A folding drone arm swings through 126 degrees between two plastic lugs, and it must snap home at both ends and press on its stops there. This part is the arm's pivot and the fixed half of the snap. Take z = 0 at the upper lug's lower face. Above it is a pocket 2.3 mm deep, 9.55 mm round with flats 8.5 mm apart. The arm's bore is 3.95 mm, from z -6.5 to -10.6. The lower lug starts at z -11 with a 3.9 mm hole, its flats 3.3 mm apart, and ends in a screw-head recess at z -14.1, where an M2 x 5 screw with a 6 mm head comes up. Both pairs of flats point to mid-swing. A cam keyed to the arm, 8.2 mm across with a 5 mm hole through its ridge, pushes up with 30 to 43 N; its 90 degree ridge is 1 mm high, with flanks turned 5.5 degrees either side of the arm's line. The yearly need is 200,000.

Pin, key and cam track in one piece need a process that forms all three at once. At 200,000 a year that is zinc die casting; only the M2 hole is drilled and tapped.

The head is 9.4 mm across with flats 8.4 mm apart, so the pocket stops it turning. Its lower face has two 90° grooves, 1.1 mm deep, at 68.5° either side of mid-swing. That is 5.5° beyond each 63° stop, so the ridge never quite centres and keeps pressing the arm home. At 30 N and 3.3 mm mean radius the snap holds about 100 N mm before friction.

The pin tapers from 4 mm to about 3.7 mm for release from the die. Flats 3.2 mm apart key its foot in the lower lug. The foot ends level with the recess floor, so the screw tightens on metal and does not squeeze the plastic. A 0.3 mm flat on the head keeps the gate's scar off the pocket.

CAD program (CadQuery, mm):

```python
"""Hinge post."""

import math
import cadquery as cq

FINE_DRAFT = 0.5
FOLD = 126
FORK_GAP = 11
POST_D, POST_SEAT, POST_HEAD_D, POST_FLATS, POST_HEAD_H = 4, 3.1, 9.4, 8.4, 2.2
FOOT_FLATS = 3.2
GATE_FLAT = 0.3
POST_HOLE = 7
POST_THREAD = 6
GROOVE_DEPTH, GROOVE_TIP, DETENT_LEAD = 1.1, 0.2, 5.5  # each groove lies this many degrees past its stop


def tan(degrees):
    return math.tan(math.radians(degrees))


def vee(depth, tip, length):
    """A ridge of 90 degrees along x, from z = 0 up to its flat tip."""
    return (
        cq.Workplane("YZ")
        .polyline([(-depth - tip / 2, 0), (depth + tip / 2, 0), (tip / 2, depth), (-tip / 2, depth)])
        .close()
        .extrude(length / 2, both=True)
    )


def post_casting():
    """Pin and fixed cam in one, with flats on head and foot; z = 0 is the face that the two detent grooves are in."""
    foot = -FORK_GAP - POST_SEAT
    flats = cq.Workplane("XY").rect(2 * POST_HEAD_D, POST_FLATS).extrude(POST_HEAD_H, taper=2)
    part = (
        cq.Workplane("XY")
        .circle(POST_HEAD_D / 2)
        .extrude(POST_HEAD_H, taper=2)
        .intersect(flats)
        .faces(">Z")
        .edges()
        .chamfer(0.3)
    )

    gate_x = POST_HEAD_D / 2 - GATE_FLAT
    gate = (
        cq.Workplane("XZ")
        .polyline([(gate_x, 0), (gate_x + 2, 0), (gate_x + 2, POST_HEAD_H), (gate_x - POST_HEAD_H * tan(2), POST_HEAD_H)])
        .close()
        .extrude(POST_FLATS / 2, both=True)
    )
    part = part.cut(gate)  # keeps the gate's scar off the pocket

    groove = vee(GROOVE_DEPTH, GROOVE_TIP, POST_HEAD_D + 2)
    for way in (1, -1):
        part = part.cut(groove.rotate((0, 0, 0), (0, 0, 1), way * (FOLD / 2 + DETENT_LEAD)))

    top = GROOVE_DEPTH + 0.1
    pin = (
        cq.Workplane("XZ")
        .polyline([(0, foot), (POST_D / 2 - (top - foot) * tan(FINE_DRAFT), foot), (POST_D / 2, top), (0, top)])
        .close()
        .revolve(360, (0, 0), (0, 1))
    )
    part = part.union(pin)

    for way in (1, -1):
        flat = (
            cq.Workplane("YZ")
            .polyline([
                (way * FOOT_FLATS / 2, -FORK_GAP),
                (way * (FOOT_FLATS / 2 + 2), -FORK_GAP),
                (way * (FOOT_FLATS / 2 + 2), foot),
                (way * (FOOT_FLATS / 2 - POST_SEAT * tan(FINE_DRAFT)), foot),
            ])
            .close()
            .extrude(POST_D / 2 + 1, both=True)
        )
        part = part.cut(flat)
    return part.faces("<Z").edges().chamfer(0.2)


bottom = cq.Workplane("XY", origin=(0, 0, -FORK_GAP - POST_SEAT))

result = (
    post_casting()
    .cut(bottom.circle(2 / 2).extrude(POST_THREAD))  # M2
    .cut(bottom.circle(1.6 / 2).extrude(POST_HOLE))
)
```
